A toy dog's upright, curled tail is built from two halves that meet on the dog's middle plane. This is the left one. Positions are from the floor, midway between the wheels: y aft, z up.

- The back has an oval socket at y 45.4, 9.2 mm wide and 9.0 mm long at its mouth, narrowing by 0.6° a side, with its floor at z 72.9.
- The back's surface passes through y 45.4, z 84 and falls about 33° towards the rear.
- The right half has two holes, 2 mm across and 3.4 mm deep, at (y 38.5, z 107.5) and (51.5, 95.5).
- A child may pull the finished tail rearwards with 70 N at z 110.
- The tail should look full and tufted, with no sharp tip.
- 100,000 are needed a year.

The pull acts 27 mm above the tail's root, which starts 1 mm inside the socket at z 83, so the root must carry 1.9 N m. I give the tenon the largest section that the socket takes, 9 x 8.8 mm over both halves. That bends with 1,890 N mm / 68 mm³ = 28 MPa, against about 40 for ABS at yield.

The half is an ABS moulding drawn sideways from its flat face. The curl is hollow with 1.5 mm walls, and a small pocket cores the thick tenon. Two 1.8 mm pegs stand 2 mm out of the flat and line the halves up for solvent cement, which also fixes the tenon in its socket. Tufts are rounded swellings on the outer curve, and the curl's end is blunt.

The part in FreeCAD (millimetres):

```python
"""Left tail half."""

import math
import FreeCAD as App
import Part
from FreeCAD import Vector

THIN_WALL = 1.5
PEG = 1.8
TAIL = [(41.1, 85.8, 49.7, 80.2, 4.4), (43.6, 88.2, 51.2, 83.6, 4.4), (45.3, 91.8, 55, 88.8, 4.8), (46.4, 96.5, 58.3, 97, 5.3), (45.5, 100.5, 56.3, 107, 5.7), (43.7, 102.3, 48.5, 115, 6),
        (41.8, 102.2, 39.5, 116.6, 6.1), (40.4, 101, 33.3, 111.5, 6), (39.2, 99.8, 31.8, 104.5, 5), (37.6, 98.8, 33, 100.8, 3), (36, 98.6, 34.8, 99.1, 0.8)]
TUFTS, TUFT = [(44.6, 112.9, 10), (49.6, 109.2, 8), (52.4, 104.2, 8), (54, 98.2, 0)], (5.2, 6.2, 4.5)  # y, z, tilt; half sizes
TAIL_Y, TAIL_Z, TAIL_TILT, TENON, TENON_Z = 45.4, 83, 33, (9.1, 8.9), 73.5  # the tenon has the root's whole section
TAIL_PEGS = [(38.5, 107.5, 7.2), (51.5, 95.5, 6.4)]  # y, z, length; they end inside the wall
LEFT = Vector(1, 0, 0)


def slope(degrees):
    return math.tan(math.radians(degrees))


def evened(rows, count):
    """A table at even steps, on a smooth curve through its rows."""
    steps = [math.dist(a, b) for a, b in zip(rows, rows[1:])]
    rates = [[(v - u) / h for u, v in zip(a, b)] for a, b, h in zip(rows, rows[1:], steps)]

    def blend(i, j, way):
        return [p + way * (q - p) * steps[i] / (steps[i] + steps[j]) for p, q in zip(rates[i], rates[j])]

    slopes = [blend(0, 1, -1)] + [blend(k - 1, k, 1) for k in range(1, len(steps))] + [blend(-1, -2, -1)]
    run, out = [0], []
    for h in steps:
        run.append(run[-1] + h)
    for i in range(count + 1):
        s = run[-1] * i / count
        k = max(j for j in range(len(steps)) if run[j] <= s)
        t, h = (s - run[k]) / steps[k], steps[k]
        out.append([(1 + 2 * t) * (1 - t) ** 2 * a + t * (1 - t) ** 2 * h * p + t * t * (3 - 2 * t) * b + t * t * (t - 1) * h * q
                    for a, b, p, q in zip(rows[k], rows[k + 1], slopes[k], slopes[k + 1])])
    return out


def oval(count):
    """Points round a section of unit size."""
    return [(math.cos(2 * math.pi * k / count), math.sin(2 * math.pi * k / count)) for k in range(count)]


def middle(ring):
    return sum(ring, Vector()) * (1 / len(ring))


def flattened(ring, normal):
    centre = middle(ring)
    return [p - normal * (p - centre).dot(normal) for p in ring]


def sunk(rings, depth):
    """The rings moved in under their surface by depth."""
    count, last = len(rings[0]), len(rings) - 1

    def normal(k, i):
        across = rings[k][(i + 1) % count] - rings[k][i - 1]
        along = rings[min(k + 1, last)][i] - rings[max(k - 1, 0)][i]
        return across.cross(along).normalize()

    way = math.copysign(1, normal(last // 3, 0).dot(middle(rings[last // 3]) - rings[last // 3][0]))
    out = [[p + normal(k, i) * (way * depth) for i, p in enumerate(ring)] for k, ring in enumerate(rings)]
    for k in (0, last):
        centre = middle(rings[k])
        axis = (rings[k][0] - centre).cross(rings[k][count // 4] - centre).normalize()
        out[k] = flattened(out[k], axis)
    return out


def peg(at, way, d, length, draft):
    """A round boss, d across at its start; it narrows by the draft, or widens if that is negative."""
    return Part.makeCone(d / 2, d / 2 - length * slope(draft), length, at, way)


def tail_plane():
    return App.Placement(Vector(0, TAIL_Y, TAIL_Z), App.Rotation(Vector(1, 0, 0), -TAIL_TILT))


def upright(size, z, high, draft):
    """An oval bar under the tail, of that size at height z, running down."""
    wires = []
    for down in (0, high):
        major, minor = [across / 2 - down * slope(draft) for across in size]
        ellipse = Part.Ellipse(Vector(0, TAIL_Y, z - down), major, minor)
        halves = [(0, math.pi), (math.pi, 2 * math.pi)]
        wires.append(Part.Wire([Part.ArcOfEllipse(ellipse, a, b).toShape() for a, b in halves]))
    return Part.makeLoft(wires, True, True)


def half_skin(rings, past=0.0):
    """The side of a loft toward +x, from rings of 16 points; its flat lies that far past the middle."""
    sections = []
    for ring in rings:
        arc = [Vector(p.x * (1 + past / ring[8].x) - past, p.y, p.z) for p in ring[4:13]]
        curve = Part.BSplineCurve()
        curve.interpolate(Points=arc, Parameters=[float(k) for k in range(9)])
        sections.append(Part.Wire([curve.toShape(), Part.LineSegment(arc[-1], arc[0]).toShape()]))
    loft = Part.makeLoft(sections, True, False, False, 8)
    # close the side with a true plane, so that the flats of joined skins merge
    side = min(loft.Faces, key=lambda f: f.CenterOfMass.x)
    flat = Part.Face(Part.Plane(Vector(-past, 0, 0), Vector(-1, 0, 0)), side.OuterWire)
    return Part.Solid(Part.Shell([f for f in loft.Faces if not f.isSame(side)] + [flat]))


def tail(depth=0.0):
    rings = [[Vector(-t * v, (a + c + (c - a) * u) / 2, (b + d + (d - b) * u) / 2) for v, u in oval(16)] for a, b, c, d, t in evened(TAIL, 26)]
    root = tail_plane()
    normal = root.Rotation.multVec(Vector(0, 0, 1))
    rings[0] = [p - normal * (p - root.Base).dot(normal) for p in rings[0]]
    return half_skin(sunk(rings[3:-2], depth), 0.2) if depth else half_skin(rings)


def tenon_core():
    """A drafted pocket with round corners, running into the tenon from its flat."""
    w, l, length, draft, r = 3, TAIL_Z - TENON_Z - 1.2, 1.6, 3, 1.2
    z = (TENON_Z + TAIL_Z + 2.4) / 2
    wires = []
    for x in (0, length):
        a, b = w / 2 - x * slope(draft), l / 2 - x * slope(draft)
        corners = [(-a, -b), (a, -b), (a, b), (-a, b), (-a, -b)]
        wires.append(Part.makePolygon([Vector(x, TAIL_Y + u, z + v) for u, v in corners]))
    pad = Part.makeLoft(wires, True, True)
    return pad.makeFillet(r, [e for e in pad.Edges if e.BoundBox.XLength > length / 2])


def tail_half():
    half = tail()
    for y, z, tilt in TUFTS:
        ball = [[Vector(-TUFT[0] * u * math.cos(t), TUFT[1] * math.sin(t), TUFT[2] * v * math.cos(t)) for u, v in oval(16)] for t in map(math.radians, range(-80, 81, 16))]
        tuft = half_skin(ball)
        tuft.Placement = App.Placement(Vector(0, y, z), App.Rotation(Vector(1, 0, 0), tilt))
        half = half.fuse(tuft)
    # the tenon keeps what lies under the tail's root, on the +x side
    under = Part.makeBox(20, 40, 30, Vector(0, -20, -30))
    under.Placement = tail_plane()
    half = half.fuse(upright(TENON, TAIL_Z + 4, TAIL_Z + 4 - TENON_Z, 0.6).common(under)).removeSplitter()
    return half.cut(tail(THIN_WALL)).cut(tenon_core())


half = tail_half()
for y, z, length in TAIL_PEGS:
    half = half.fuse(peg(Vector(-2, y, z), LEFT, PEG, length, -0.6))

result = half.removeSplitter()
Part.show(result)
```
